A freezer's condenser draws room air through a grille at ankle height, and lint would soon clog the fins. Design the filter that sits inside that grille.

The grille is a shallow tray, 399.6 mm wide, 285.6 mm high and 10 mm deep inside. Its open side closes against a flat panel with an air opening of 326 x 250 mm. Measured from the grille's centre, two quick-release screws sit 189 mm to either side and 132 mm up. Their bushes are 13 mm across at the grille's face and reach about 5 mm into the tray.

The user takes the grille off by hand, and the filter must come away with it, not drop out. It is then cleaned and put back. We build 2,000 freezers a year with one filter each.

An open foam mat catches lint through its depth and can be squeezed into place, so it needs no frame or clips. I cut it from 10 mm sheet with a steel-rule die, outline and holes in one stroke.

It measures 401 x 287 mm, 1.4 mm more than the tray each way. That slight squeeze holds it when the grille comes off and leaves no gap round the edge for dust. At 10 mm it fills the tray's depth, so the panel behind traps it in use.

Two 12 mm holes clear the screws and grip the 13 mm bushes. They leave 5.5 mm of foam to the edges. The corners have a 3 mm radius.

The model, in FreeCAD:

```python
"""Filter, centred on the grille. Its y axis points down, so the screw holes at y = -132 are at the top; z runs from the grille's face to the panel."""

import FreeCAD as App
import Part
from FreeCAD import Vector

DOWN = Vector(0, 0, -1)
RIGHT = Vector(1, 0, 0)
BACK = Vector(0, 1, 0)


def at(x, y, z, way):
    """A place whose z axis points the given way."""
    x_dir = BACK if way.x else RIGHT
    return App.Placement(Vector(x, y, z), App.Rotation(x_dir, way.cross(x_dir), way, "ZXY"))


BASE_Y = 15
COVER_T = 1.2
FRONT_Y = BASE_Y - COVER_T
GRILLE_X, GRILLE_Z, GRILLE_W, GRILLE_H, GRILLE_D = -180, 239, 402, 288, 11.2
GRILLE_AT = at(GRILLE_X, FRONT_Y - GRILLE_D, GRILLE_Z, BACK)
THUMB_SCREWS = [GRILLE_AT * at(s * 189, -132, 0, DOWN) for s in (-1, 1)]
FILTER_AT = GRILLE_AT * App.Placement(Vector(0, 0, COVER_T), App.Rotation())
FILTER = (GRILLE_W - 1, GRILLE_H - 1, GRILLE_D - COVER_T, 3)


def drill(piece, own, places, d, reach):
    """Holes under fasteners that are placed in the product, in a piece that stands at own."""
    hole = Part.makeCylinder(d / 2, 2 * reach, Vector(0, 0, -reach))
    for place in places:
        piece = piece.cut(hole.transformed((own.inverse() * place).toMatrix()))
    return piece


def slab(width, height, t, radius):
    box = Part.makeBox(width, height, t, Vector(-width / 2, -height / 2, 0))
    return box.makeFillet(radius, [e for e in box.Edges if e.BoundBox.ZLength > t / 2])


result = drill(slab(*FILTER), FILTER_AT, THUMB_SCREWS, 12, 12)
Part.show(result)
```
